Under the base of a painting robot, a round steel cover closes the cable room against dust, splashes and the loss of purge air at up to 10 mbar, and this piece seals it. All are centred on one axis: the cover is 356 mm across and 1.5 mm thick, with twelve M4 screws on a 343 mm circle, the first at 15°; the opening is 330 mm, in a recess 358 mm across and 6 mm deep that must also swallow the screw heads, 2.2 mm high. Oil and solvent may reach it, and the yearly need is 300.

Cover and screw heads use 3.7 of the recess's 6 mm, which leaves 2.3 mm for the seal. A flat ring of 1 mm sheet, squeezed to 0.8, fits with 1.5 mm to spare and still makes up for small unevenness in the casting and the thin cover.

I take NBR because it stands oil; a splash of solvent reaches only its edge. The ring is die cut in one stroke, holes included.

Its outside follows the cover at 356 mm and its window follows the opening at 330, so it is 13 mm wide. The 4.5 mm screw holes lie in the middle of that width, with 4.25 mm of rubber on either side. That inner strip is the seal, because air that gets as far as a hole can leak along the screw.

CAD program (build123d, mm):

```python
"""Bottom gasket."""

import math
from collections import namedtuple
from build123d import *

DRAFT = 1.5
EDGE_BREAK = 0.5                 # chamfer on cut edges that a hand meets
GASKET_T = 1
PITCH = {3: 0.5, 4: 0.7, 5: 0.8, 6: 1, 8: 1.25, 10: 1.5, 12: 1.75, 14: 2, 16: 1.5, 24: 1.5, 36: 1.5}
TAP_DRILL = {3: 2.5, 4: 3.3, 5: 4.2, 6: 5, 8: 6.8, 10: 8.5, 12: 10.2, 16: 14.5, 24: 22.5, 36: 34.5}
CLEAR = {3: 3.4, 4: 4.5, 5: 5.5, 6: 6.6, 8: 9, 10: 11, 12: 13.5, 14: 15.5}
X, Y, Z = Vector(1, 0, 0), Vector(0, 1, 0), Vector(0, 0, 1)
Seat = namedtuple("Seat", "face d rise cored lead_in ramp", defaults=(0, 0, 0))   # round pocket: floor at the face, open over rise; ramp: length of a slender lead-in
Band = namedtuple("Band", "face d inner rise")                            # ring-shaped face round something that stands
Recess = namedtuple("Recess", "face corners rise")                        # pocket of any convex outline
Facing = namedtuple("Facing", "face length width rise")                   # plain face, centred on the face's origin
Slot = namedtuple("Slot", "face length d rise")                           # round-ended, from the face's origin along x to its open end
Groove = namedtuple("Groove", "face inner width depth")                   # for an O-ring in a face
Rim = namedtuple("Rim", "face d hollow first sweep", defaults=(False, 0, 360))   # broken edge of a round boss, or of a pocket's mouth
Verge = namedtuple("Verge", "face circles")                               # broken edge all round an outline
Arris = namedtuple("Arris", "face start end")                             # broken straight edge, with the metal on its right
Mouths = namedtuple("Mouths", "face spots d")                             # broken edges of holes


def face(origin, normal):
    return Plane(origin, x_dir=Y if abs(normal.X) > 0.99 else X, z_dir=normal)


def ring(d, count, first=0):
    return on_circle(d, [first + 360 * k / count for k in range(count)])


def on_circle(d, angles):
    return [(d / 2 * math.cos(math.radians(a)), d / 2 * math.sin(math.radians(a))) for a in angles]


def oblong(x0, x1, y0, y1, r):
    return [(x0, y0, r), (x1, y0, r), (x1, y1, r), (x0, y1, r)]


def rounded(corners):
    """The corner circles (x, y, r) of a polygon that runs anticlockwise; r is negative in a hollow corner."""
    circles = []
    for before, (x, y, r), after in zip(corners[-1:] + corners[:-1], corners, corners[1:] + corners[:1]):
        here = Vector(x, y)
        a, b = (Vector(*before[:2]) - here).normalized(), (Vector(*after[:2]) - here).normalized()
        centre = here + (a + b).normalized() * (r / math.sin(math.acos(a.dot(b)) / 2))
        circles.append((centre.X, centre.Y, math.copysign(r, b.cross(a).Z)))
    return circles


def tangents(circles, inset=0):
    """The straight runs (start, end) of a band laid round the circles."""
    runs = []
    for (x0, y0, r0), (x1, y1, r1) in zip(circles, circles[1:] + circles[:1]):
        way = math.atan2(y1 - y0, x1 - x0) - math.asin((r1 - r0) / math.hypot(x1 - x0, y1 - y0))
        out = Vector(math.sin(way), -math.cos(way))
        runs.append((Vector(x0, y0) + out * (r0 - inset), Vector(x1, y1) + out * (r1 - inset)))
    return runs


def outline(circles, inset=0):
    """The face inside that band."""
    runs, edges = tangents(circles, inset), []
    for (start, end), (following, _) in zip(runs, runs[1:] + runs[:1]):
        edges.append(Edge.make_line(start, end))
        if (following - end).length > 1e-6:
            edges.append(Edge.make_tangent_arc(end, end - start, following))
    return Face(Wire(edges))


def prism(plane, circles, height, inset=0):
    with BuildPart() as body:
        extrude(plane * outline(circles, inset), height, dir=plane.z_dir)
    return body.part


def block(plane, circles, up, down=0, edge=0, inset=0, draft=DRAFT):
    """A cast body: widest on the plane, drafted above and below it, its far edges rounded."""
    levels = [z for z in (-down, up) if z]
    with BuildPart() as body:
        loft([plane.offset(z) * outline(circles, inset + abs(z) * math.tan(math.radians(draft))) for z in sorted([0, *levels])], ruled=True)
        if edge:
            fillet([e for e in body.edges() if any(abs(plane.to_local_coords(e.center()).Z - z) < 0.01 for z in levels)], edge)
    return body.part


def turned(profile, plane=Plane.XY):
    """A round body about the plane's normal, from points (r, z) or (r, z, corner radius) that run anticlockwise."""
    with BuildPart() as body:
        section = Plane(plane.origin, x_dir=plane.x_dir, z_dir=-plane.y_dir)
        revolve(section * outline(rounded([(*p, 0)[:3] for p in profile])), Axis(plane.origin, plane.z_dir))
    return body.part


def sleeve(bore, d, z0, z1, plane=Plane.XY):
    return turned([(bore / 2, z0), (d / 2, z0), (d / 2, z1), (bore / 2, z1)], plane)


def drilled_depth(holes):
    return holes.depth + {"drill": 0, "tap": 2 * PITCH.get(holes.d, 1), "ream": 1}[holes.kind]


def cutters(*features):
    """The room that the machined features take out of a piece."""
    rooms, wedge = [], [(-2 * EDGE_BREAK, EDGE_BREAK), (EDGE_BREAK, -2 * EDGE_BREAK), (EDGE_BREAK, EDGE_BREAK)]   # outward and upward from an edge
    for f in features:
        if isinstance(f, Seat):
            r, c = f.d / 2, f.lead_in
            mouth = [(r, f.rise - (f.ramp or c)), (r + c, f.rise)] if c else [(r, f.rise)]
            rooms.append(turned([(0, 0), (r, 0), *mouth, (0, f.rise)], f.face))
        elif isinstance(f, Band):
            rooms.append(sleeve(f.inner, f.d, 0, f.rise, f.face))
        elif isinstance(f, Recess):
            rooms.append(prism(f.face, rounded(f.corners), f.rise))
        elif isinstance(f, Facing):
            rooms.append(prism(f.face, rounded(oblong(-f.length / 2, f.length / 2, -f.width / 2, f.width / 2, 0)), f.rise))
        elif isinstance(f, Slot):
            rooms.append(prism(f.face, [(0, 0, f.d / 2), (f.length, 0, f.d / 2)], f.rise))
        elif isinstance(f, Groove):
            rooms.append(sleeve(f.inner, f.inner + 2 * f.width, -f.depth, 0.5, f.face))
        elif isinstance(f, Rim):
            section = Face(Wire.make_polygon([(f.d / 2 + (-out if f.hollow else out), 0, z) for out, z in wedge]))
            rooms.append(f.face.location * Rot(0, 0, f.first) * Solid.revolve(section, f.sweep, Axis.Z))
        elif isinstance(f, Mouths):
            cone = turned([(0, -f.d / 2 - EDGE_BREAK), (f.d / 2 + 2 * EDGE_BREAK, EDGE_BREAK), (0, EDGE_BREAK)])
            rooms += [f.face.location * Pos(*spot) * cone for spot in f.spots]
        elif isinstance(f, Verge):
            below = f.face.offset(-2 * EDGE_BREAK)
            rooms.append(prism(below, f.circles, 3 * EDGE_BREAK, -2 * EDGE_BREAK) - block(below, f.circles, 3 * EDGE_BREAK, inset=-EDGE_BREAK, draft=45))
        elif isinstance(f, Arris):
            run = Vector(f.end) - Vector(f.start)
            section = Face(Wire.make_polygon([Vector(f.start) + Z.cross(run).normalized() * out + Z * z for out, z in wedge]))
            rooms.append(f.face.location * Solid.extrude(section, run))
        else:
            r, deep = (TAP_DRILL[f.d] if f.kind == "tap" else f.d) / 2, drilled_depth(f)
            wall = [(0, -deep - r / math.tan(math.radians(f.point / 2))), (r, -deep)]
            wall += [(r, -f.depth), (f.d / 2, -f.depth)] if f.kind == "tap" else []
            mouth = [(f.d / 2, 0), (f.sink_d / 2, 0), (f.sink_d / 2, f.sink), (0, f.sink)] if f.sink else [(f.d / 2, 0), (0, 0)]
            hole = turned(wall + mouth)
            rooms += [f.face.location * Pos(*spot) * hole for spot in f.spots]
    return rooms


DRUM_R = 170
BOTTOM_D = 356
BOTTOM_T = 1.5
BOTTOM_SPOTS = ring(343, 12, 15)


def disc(r):
    return [(0, 0, r)]


def across(z, normal=Z):
    return face((0, 0, z), normal)


Flat = namedtuple("Flat", "rim windows t holes", defaults=({},))


def round_holes(spots, d):
    return [[(x, y, d / 2)] for x, y in spots]


BOTTOM_COVER = Flat(disc(BOTTOM_D / 2), round_holes(BOTTOM_SPOTS, CLEAR[4]), BOTTOM_T)
BOTTOM_GASKET = Flat(BOTTOM_COVER.rim, [disc(DRUM_R - 5), *BOTTOM_COVER.windows], GASKET_T)
flat = BOTTOM_GASKET

region = lambda circles: Face(Wire.make_circle(circles[0][2], across(0).shift_origin((*circles[0][:2], 0)))) if len(circles) == 1 else outline(circles)
with BuildPart() as piece:
    with BuildSketch():
        add(region(flat.rim))
        for window in flat.windows:
            add(region(window), mode=Mode.SUBTRACT)
    extrude(amount=flat.t)
    if flat.holes:
        add(cutters(*flat.holes.values()), mode=Mode.SUBTRACT)

result = piece.part
```
